- Coolant for the hob of a gear hobbing machine comes by hose to the rear of the hob slide. This part takes it forward along the slide to the cock of the nozzle.
- Datum: rear face of the cock, distances to the rear.
- Cock: 0.6 kg with its nozzle, female G3/4, 20 mm deep from the datum forwards.
- Hose elbow: 0.65 kg, female G3/4, 20 mm deep. Its mouth is 450 mm behind the datum and its centre 490 mm. The way through its hose tail is 15 mm.
- One clamp, bored 26.9 mm, with an M6 set screw, holds the pipe from 152 to 188 mm.
- Coolant at 1.5 bar. The hose leaves the elbow 195 mm below the pipe's axis and may pull there with 100 N, sideways or lengthwise.
- Chips and splashes outside.
- 40 a year.

A straight run between two G3/4 fittings is a job for standard 3/4 inch pipe: at 26.9 mm outside, the thread needs only a light skim. It is sawn to 490 mm, which fills both 20 mm sockets. Each thread is 24 mm long, so the fittings can be screwed fully home. Parallel threads don't seal by themselves: both are put together with medium-strength anaerobic thread sealant, which lets the elbow be turned back until its tail points down, and then hardens.

Standard pipe may measure up to 27.3 mm outside, 0.4 mm more than the clamp's bore of 26.9 mm. The clamp's designer is therefore asked to bore it 27.5 mm, which leaves the thickest pipe 0.2 mm of play; its set screw takes up the play.

The 20.5 mm bore has an area of 330 mm², against 177 mm² in the hose tail, so the pipe does not throttle the flow.

One clamp leaves a long rear end. From its edge to the elbow's centre is 302 mm, so a sideways pull bends the pipe with 100 N × 302 mm = 30 N m. With a 3.2 mm wall the stress is 30,200 / 1266 = 24 MPa. Acting 195 mm below the axis, the same pull also twists the pipe with 19.5 N m, which adds a shear of 19,500 / 2532 = 7.7 MPa: together √(24² + 3 × 7.7²) = 27 MPa. At the pipe's skin that twist is 19,500 / 13.45 = 1450 N, which the clamp's set screw holds only if it is tightened fully. The elbow, once turned back, is held against the same twist by its hardened sealant alone: on 18 mm of thread that is 19,500 / (13.2 × π × 26.4 × 18) = 1 MPa, which a medium-strength sealant holds several times over. At the rear thread the wall is down to 1.8 mm; a lengthwise pull, 195 mm below, gives 19,500 / 658 = 30 MPa there.

S235 carries that easily. The pipe is blackened outside; oil in the coolant has to help against rust.

The part in build123d (millimetres):

```python
"""Coolant pipe. z runs to the rear from its front end, which lies 20 in front of the datum."""

from build123d import *

G34 = (26.44, 1.814)  # parallel: both ends are put together with anaerobic thread sealant


def outline(points):
    """A face through corners (u, v) or (u, v, radius)."""
    turning = sum(a[0] * b[1] - b[0] * a[1] for a, b in zip(points, [*points[1:], points[0]]))
    with BuildSketch() as sketch:
        Polygon(*[p[:2] for p in (points if turning > 0 else points[::-1])], align=None)
        for u, v, radius in (p for p in points if len(p) > 2 and p[2]):
            fillet(sketch.vertices().sort_by_distance((u, v, 0))[0], radius)
    return sketch.sketch


def turned(profile, place=Location(), mode=Mode.ADD):
    """Revolves corners (r, z) or (r, z, radius) about the z of a place."""
    face = Plane.XZ * outline(profile)
    with BuildPart() as feature:
        revolve(face, Axis.Z)
    add(place * feature.part, mode=mode)


def stepped(start, steps, bore=0, lead=0, place=Location(), mode=Mode.ADD):
    """A shaft, sleeve or stepped bore from z = start through steps (diameter, z of its end); lead chamfers both ends."""
    profile, z = [], start
    for d, end in steps:
        profile, z = profile + [(d / 2, z), (d / 2, end)], end
    if lead:
        (r0, z0), (r1, z1) = profile[0], profile[-1]
        profile = [(r0 - lead, z0), (r0, z0 + lead), *profile[1:-1], (r1, z1 - lead), (r1 - lead, z1)]
    turned([(bore / 2, start), *profile, (bore / 2, z)], place, mode)


PIPE_D = 26.9  # nominal; standard pipe may measure up to 27.3
PIPE_ENDS = (150, 660, 830)
PIPE_LENGTH, PIPE_BORE, PIPE_THREAD = PIPE_ENDS[1] - 20 - PIPE_ENDS[0], 20.5, 24

with BuildPart() as pipe:
    stepped(0, [(G34[0], PIPE_THREAD), (PIPE_D, PIPE_LENGTH - PIPE_THREAD), (G34[0], PIPE_LENGTH)], PIPE_BORE, 1)

result = pipe.part
```
